Four motor leads, a bundle 13 across, pass through the middle of a greased robot joint. They need a dry way that turns with the joint's output.

Measure from the front face of the output ring, rearward. The ring has a 32 mm bore from 0 to 18, which must hold the part and keep grease from passing. From 26 to 124 a hollow gear shaft of 35.7 bore spins round it at up to 2,160 rpm and must not be touched. A shaft seal for a 32 mm shaft sits in the housing from 124.6 to 131.6. The housing's wall ends at 136, and the cables enter a box behind it. In front of the ring there is a 40 mm opening.

The part goes in from the front and turns in the seal at 480°/s, ±200°. Make 1,200 a year.

A steel tube does this: held at one end, running in the seal at the other. It is turned from thick-walled C45 tube, and the seal track and press seat are ground. The tube as bought has only about 200 HB, and the lip would wear a groove in it: so the track, from 120 to 136 back, is induction-hardened to 45 HRC or more before it is ground. At least 0.3 of hard depth must be left after grinding.

The outside is 32, which leaves 1.85 to the spinning shaft. The bore is 25.4, nearly twice the bundle, and the wall 3.3.

At the front, 18 mm of the tube is 32.06 across and is pressed into the ring. That holds it and shuts the grease in. A collar 34.9 across and 3 thick stops it against the ring's face and still fits the 40 mm opening.

The tube is 144 long overall and ends 5 beyond the housing's wall. Its free end tapers by 1.5 mm a side over 3, to open the seal's lip. That leaves the end 29 across, which a 32 mm seal wants, since the tube comes in against the lip. With 1 a side the end would be 30, and its edge could fold or cut the lip. The taper's edges are rounded by 0.5, and it stays 6 clear of the seal. Both ends of the bore are chamfered for the leads.

The part in CadQuery (millimetres):

```python
"""J4 cable tube; J4 is the joint that it runs through.

It lies along z, which points to the front. The output ring's front face is at z = 139, and the brief measures back from there.
"""

import cadquery as cq

PRESS = 0.06  # of the ground cable tubes
J4_MOTOR_SEAT = -63
J4_TUBE, J4_TUBE_BORE, J4_TUBE_COLLAR = 32, 25.4, 34.9
J4_OUT = 103 + 18
TUBE_END, TUBE_COLLAR_H = -2, 3
TUBE_TAPER, TAPER_EDGE = (1.5, 3), 0.5  # opens the seal's lip: so much a side, over that length; and the rounding of its edges
J4_RING_FACE = -202

# Along the joint's stack: the seal runs near the free end, and the other is pressed in up to the collar.
bore, r, seat, collar = J4_TUBE_BORE / 2, J4_TUBE / 2, (J4_TUBE + PRESS) / 2, J4_TUBE_COLLAR / 2
free = [(bore + 1, TUBE_END), (r - TUBE_TAPER[0], TUBE_END), (r, TUBE_END + TUBE_TAPER[1])]
face = J4_MOTOR_SEAT - J4_RING_FACE
end = face + TUBE_COLLAR_H
held = [(r, J4_OUT - 1), (seat, J4_OUT), (seat, face), (collar, face), (collar, end)]

# The seal's track, from z = 3 to 19, is induction-hardened to 45 HRC or more before it is ground
profile = [*free, *held, (bore + 1, end), (bore, end - 1), (bore, TUBE_END + 1)]
tube = cq.Workplane("XZ").polyline(profile).close().revolve(360, (0, 0), (0, 1))

# both ends of the taper, which the lip slides over
result = (
    tube.edges("%CIRCLE")
    .filter(lambda e: e.Center().z < TUBE_END + TUBE_TAPER[1] + 0.1 and e.radius() > bore + 1.1)
    .fillet(TAPER_EDGE)
)
```
